On a sawing carriage, a screw pushes a ceramic plate 32 thick rearward against a stop. Design the stop.

- It stands on a flat steel bed, 130 wide and 20 thick, which may be drilled, tapped and reamed.
- Its front face carries a steel pad, 120 x 28 x 6, centred 16 above the bed. Two M5 x 16 countersunk screws hold the pad, 90 apart on its centre line.
- The clamp pushes with up to 2.9 kN at the pad's centre.
- The face must stay square to the carriage's travel after the stop has been removed and refitted.
- Blade hoods pass on both sides, 136 apart at the closest.
- Grit is abrasive; 30 stops are made a year.

The push is 2.9 kN at 16 above the bed, so the block must resist sliding and tipping. I mill it from S235, 120 wide like the pad, 32 high like the work and 30 deep.

Two M10 screws on the centre line, 50 apart, hold it down. Tipping is 46 N m about the rear edge, 15 behind them, so each screw takes about 1.5 kN. Their heads sit in counterbores 11 deep, below the top.

Two 6 mm dowels, 90 apart, take the thrust and keep the face square. Without help from friction they carry 51 MPa in shear. They sit 7 behind the centre line because the pad's threaded holes come in from the front at the same width. The dowel holes are blind, 13 deep, and reamed together with the bed once the face is aligned.

The common reaming is to 5.98, which makes m6 pins 0.024 to 0.032 tight. If the stop's holes stayed at that size, it would come off only by force, which wears the holes that keep it square. So its two holes are opened to 6.02 after the common reaming. The pins stay tight in the bed, and the stop slides over them with 0.008 to 0.016 of play, which skews the face by about 0.02 over its width at most.

The model, in build123d:

```python
"""Fixed jaw."""

from functools import cache
from build123d import *

JAW_H = 32
FIXED_JAW_W, FIXED_JAW_T, FIXED_JAW_HOLES = 120, 30, 50
JAW_PAD_HOLES = 90
PAD_THREAD = 12
FIXED_JAW_DOWELS, NUT_BLOCK_DOWELS = ([(x, 7) for x in (-half, half)] for half in (45, 30))  # they square the clamp and carry its thrust
PITCH = {4: 0.7, 5: 0.8, 6: 1, 8: 1.25, 10: 1.5, 12: 1.75, 16: 2}
CLEAR = {4: 4.5, 5: 5.5, 6: 6.6, 8: 9, 10: 11, 12: 13.5}
COUNTERBORE = {8: (14, 9), 10: (18, 11)}  # diameter, depth
DOWEL_D = 6
DOWEL_DEPTH = 13
DOWEL_HOLE = DOWEL_D - 0.02  # reamed under size, so that the pins are a press fit
DOWEL_SLIP = DOWEL_D + 0.02  # opened after the common reaming, so that the jaw slides over pins held in the bed
UP = (Align.CENTER, Align.CENTER, Align.MIN)
CUT = Mode.SUBTRACT


def outline(points, plane=Plane.XY):
    """A closed outline; a third number rounds that corner."""
    with BuildSketch(plane) as shape:
        Polygon(*[p[:2] for p in points], align=None)
        for u, v, radius in [p for p in points if len(p) == 3]:
            fillet(shape.vertices().sort_by_distance((u, v, 0))[0], radius)
    return shape.sketch


def pair(spacing):
    return -spacing / 2, spacing / 2


def blind_holes(places, way, corners):
    """Holes with walls of these corners (diameter, depth), which end in the drill's point."""
    last_d, floor = corners[-1]
    profile = [(0, 0), *[(d / 2, depth) for d, depth in corners], (0, floor + 0.3 * last_d)]
    for place in places:
        mouth = Plane(place, z_dir=way)
        revolve(outline(profile, Plane(place, mouth.x_dir, -mouth.y_dir)), Axis(place, way), mode=CUT)


def tapped(places, d, depth, way=(0, 0, -1), drilled=0):
    """Blind tapped holes, drilled at least three pitches deeper than the thread."""
    core = d - PITCH[d]
    blind_holes(places, way, [(d, 0), (d, depth), (core, depth), (core, max(drilled, depth + 3 * PITCH[d]))])


def dowel_holes(points, d=DOWEL_HOLE):
    """Blind reamed holes in a sole on z = 0."""
    blind_holes([(x, y, 0) for x, y in points], (0, 0, 1), [(d, 0), (d, DOWEL_DEPTH)])


@cache
def make_fixed_jaw():
    # Behind the workpiece
    with BuildPart() as piece:
        Box(FIXED_JAW_W, FIXED_JAW_T, JAW_H, align=UP)
        with Locations(*[(x, 0, JAW_H) for x in pair(FIXED_JAW_HOLES)]):
            CounterBoreHole(CLEAR[10] / 2, COUNTERBORE[10][0] / 2, COUNTERBORE[10][1])
        tapped([(x, -FIXED_JAW_T / 2, JAW_H / 2) for x in pair(JAW_PAD_HOLES)], 5, PAD_THREAD, (0, 1, 0))
        dowel_holes(FIXED_JAW_DOWELS, DOWEL_SLIP)
    return piece.part


result = make_fixed_jaw()
```
